A drone's propeller motor spins on two small ball bearings. The part wanted here runs through them and keeps the rotor from lifting off.

Heights from the lower bearing's underside:
- bearings, 10 mm bore, with extra internal clearance: 0 to 6 and 16 to 22 mm, with a spacer between their inner rings;
- rotor bell: 22 to 30 mm, bored 9.98 mm with a 0.5 mm chamfer at the top, to be pressed on;
- propeller hub: on the bell, with a 14 mm centre hole that must be located on the axis, 8.5 mm deep;
- below the lower bearing: a 0.2 mm shim, then a standard 1 mm circlip for 10 mm shafts; the motor pod's floor lies 3 mm below the bearing, and the shaft must not touch it.

Lift is at most 167 N upward on the bell, and speed 6,300 rpm. Drive torque goes from bell to propeller directly. The place is damp and sees crop chemicals. 3,600 are needed each year.

Drive torque bypasses the shaft, so it has only to locate, spin true and hold 167 N. Stainless 303 turns well and needs no coating on the bearing seats.

A head on top, 13.94 mm across and 2.5 mm thick, does two jobs. The bell lifts against its underside, with 167 / (π × 10 × 2.5) = 2.1 MPa of shear, and its rim centres the propeller hub in the 14 mm hole.

Below the head the shaft is one diameter, ground to 10.004 mm. That is a light press in the bearings, whose extra clearance allows for it, and a 0.024 mm press in the bell. The grinding wheel may leave a radius of up to 0.4 mm under the head, which the bell's chamfer clears. The spacer carries the pressing force between the inner rings, past the balls.

A groove of 9.6 mm diameter, 1.1 mm wide, takes the circlip, which passes the lift to the lower bearing through the shim. A chamfered tip leads the shaft in. Overall length is 35 mm.

The part in CadQuery (millimetres):

```python
"""Motor shaft. The lower bearing's underside lies at z = 6, and the head is on top."""

import cadquery as cq

POD_DECK = 6
SHAFT_D = 10
SHAFT_SEAT = SHAFT_D + 0.004
SHIM_T = 0.2
BELL_TOP = 36
SHAFT_HEAD, CIRCLIP_Z = 14, POD_DECK - SHIM_T - 1
SHAFT = [
    (0, BELL_TOP + 2.5), (SHAFT_HEAD / 2 - 0.53, BELL_TOP + 2.5), (SHAFT_HEAD / 2 - 0.03, BELL_TOP + 2), (SHAFT_HEAD / 2 - 0.03, BELL_TOP), (SHAFT_SEAT / 2, BELL_TOP),
    (SHAFT_SEAT / 2, CIRCLIP_Z + 1.1), (4.8, CIRCLIP_Z + 1.1), (4.8, CIRCLIP_Z), (SHAFT_SEAT / 2, CIRCLIP_Z), (SHAFT_SEAT / 2, 3.9), (SHAFT_SEAT / 2 - 0.4, 3.5), (0, 3.5),
]  # groove for a circlip DIN 471

result = cq.Workplane("XZ").polyline(SHAFT).close().revolve(360, (0, 0, 0), (0, 1, 0))
```
